A wheel centre is needed to carry a rubber tyre on a gear motor's shaft, 4,000 a year. All positions are from the wheel's middle plane. The 3 mm shaft has a flat, 2.5 mm across, from 5.3 mm inboard to its tip 3.7 mm outboard. The tyre has two beads of 25.6 mm bore and 2 mm height with a 10 mm gap between them, and their seats end 6.4 mm to each side. A motor bracket reaches in from inboard to 4.9 mm from the middle plane, with corners 9.5 mm from the axis and a 7 mm slot around the shaft. The shaft delivers up to 0.045 N m and the floor pushes with 13 N. A later reflective counter will look outward at the inner rim and needs twelve marks a turn.

Torque goes through the shaft's flat. At stall, 45 N mm on a lever of 0.75 mm is 60 N over about 10 mm², a mean of 6 MPa, which ABS bears.

A moulded bore can't be held closely enough for a plain press fit. The bore is therefore relieved to 3.3 mm, and three half-round ribs with crests on 2.9 mm crush against the shaft. The relief runs 0.4 mm past the shaft's tip and ends behind the outer face.

The rim is 26.3 mm across at the ridge and, with its draft, about 26.16 mm under the tyre's beads, so they stretch by 2.2 % and grip. A 29 mm ridge and twelve ribs, 10 mm long, fill the gap between the beads and keep them in place. The rim's 22.6 mm bore leaves room for the bracket. A 1.6 mm web with six spokes joins rim and boss near the outer face.

Twelve teeth, 2 mm high, stand on the inner rim for the counter. The mould parts at the ridge, where the tyre hides the line.

The model, in CadQuery:

```python
"""Hub."""

import math
import cadquery as cq

DRAFT = 1
SHAFT_D = 3
SHAFT_FLAT = 2.5
SHAFT_ROUND = 1  # from the gearbox to the shoulder of the flat
GEARBOX_Y = 42
WHEEL_Y = 48.3
BEAD_D = 25.6
BEAD_GAP = 10  # between the two beads
RIM_D = BEAD_D + 0.7  # the tyre is stretched on
RIM_BORE = 22.6
RIM_HALF = 6.4
HUB_FACE = 5.7
HUB_WEB = 1.6
HUB_RIDGE_D = 29  # ring and ribs between the beads
HUB_RIB = 1.2
HUB_SPOKES = 6
HUB_SPOKE_H = 3
HUB_BOSS_D = 6
HUB_PRESS = 0.1  # the D bore is so much tighter than the N20 shaft at its crush ribs; the flat carries the torque
HUB_CRUSH_RIBS = 3  # half round; they and the flat are evenly spaced
HUB_CRUSH_R = 0.2
HUB_RELIEF_D = SHAFT_D - HUB_PRESS + 2 * HUB_CRUSH_R  # between the ribs
HUB_LEAD = 0.3
HUB_TEETH = 12
HUB_TOOTH_H = 2
HUB_TOOTH_GAP = 2.4


def hub_bore(d):
    """A D section for the N20 shaft, 3 x 2.5; its flat lies toward +y."""
    return (
        cq.Sketch()
        .circle(d / 2)
        .push([(0, SHAFT_FLAT - HUB_PRESS / 2)])
        .rect(2 * SHAFT_D, SHAFT_D, mode="s")
        .reset()
    )


lean = math.tan(math.radians(DRAFT * 0.7))
rim, bore, boss, ridge = RIM_D / 2, RIM_BORE / 2, HUB_BOSS_D / 2, HUB_RIDGE_D / 2
tips, web, mouth = -RIM_HALF - HUB_TOOTH_H, HUB_FACE - HUB_WEB, GEARBOX_Y + SHAFT_ROUND - WHEEL_Y

section = (
    cq.Sketch()
    .polygon([
        (0, mouth), (boss, mouth), (boss + lean * (web - mouth), web), (bore - lean * (web - tips), web), (bore, tips), (rim + lean * tips, tips),
        (rim, -HUB_RIB / 2), (ridge, -HUB_RIB / 2), (ridge, HUB_RIB / 2), (rim, HUB_RIB / 2), (rim - lean * RIM_HALF, RIM_HALF - 0.4),
        (rim - 0.5, RIM_HALF), (bore + 0.3, RIM_HALF), (bore - 0.2, HUB_FACE), (0, HUB_FACE), (0, mouth),
    ])
    .vertices(cq.selectors.BoxSelector((0, web - 0.01, -1), (rim, web + 0.01, 1)))
    .fillet(0.5)
    .reset()
)
hub = cq.Workplane("XZ").placeSketch(section).revolve(360, (0, 0, 0), (0, 1, 0))

# ribs that keep the tyre's beads apart
ribs = (
    cq.Workplane("XY")
    .polarArray((rim + ridge) / 2 - 0.4, 180 / HUB_TEETH, 360, HUB_TEETH)
    .rect(ridge - rim + 0.6, HUB_RIB)
    .extrude(BEAD_GAP / 2, both=True, taper=DRAFT)
)
spokes = (
    cq.Workplane("XY", origin=(0, 0, web + 0.1))
    .polarArray((bore + boss) / 2, 0, 360, HUB_SPOKES)
    .rect(bore - boss + 1, HUB_RIB)
    .extrude(-HUB_SPOKE_H, taper=DRAFT)
)
# gaps between the encoder teeth
gaps = (
    cq.Workplane("XY", origin=(0, 0, tips))
    .polarArray((rim + bore) / 2, 0, 360, HUB_TEETH)
    .rect(2 * (rim - bore), HUB_TOOTH_GAP)
    .extrude(HUB_TOOTH_H, taper=3 * DRAFT)
)
hub = hub.union(ribs).union(spokes).cut(gaps)

shaft = (
    cq.Workplane("XY", origin=(0, 0, mouth))
    .placeSketch(hub_bore(SHAFT_D - HUB_PRESS))
    .extrude(HUB_FACE - mouth)
)
hub = (
    hub.cut(shaft)
    .edges(cq.selectors.BoxSelector((-2, -2, mouth - 0.1), (2, 2, mouth + 0.1), boundingbox=True))
    .chamfer(HUB_LEAD)
)

# the relief leaves crush ribs along the shaft, and ends behind the outer face
relief = (
    hub_bore(HUB_RELIEF_D)
    .parray(HUB_RELIEF_D / 2, 90, 360, HUB_CRUSH_RIBS + 1)
    .circle(HUB_CRUSH_R, mode="s")
    .reset()
)
hub = hub.cut(cq.Workplane("XY", origin=(0, 0, mouth)).placeSketch(relief).extrude(web - mouth))

result = hub
```
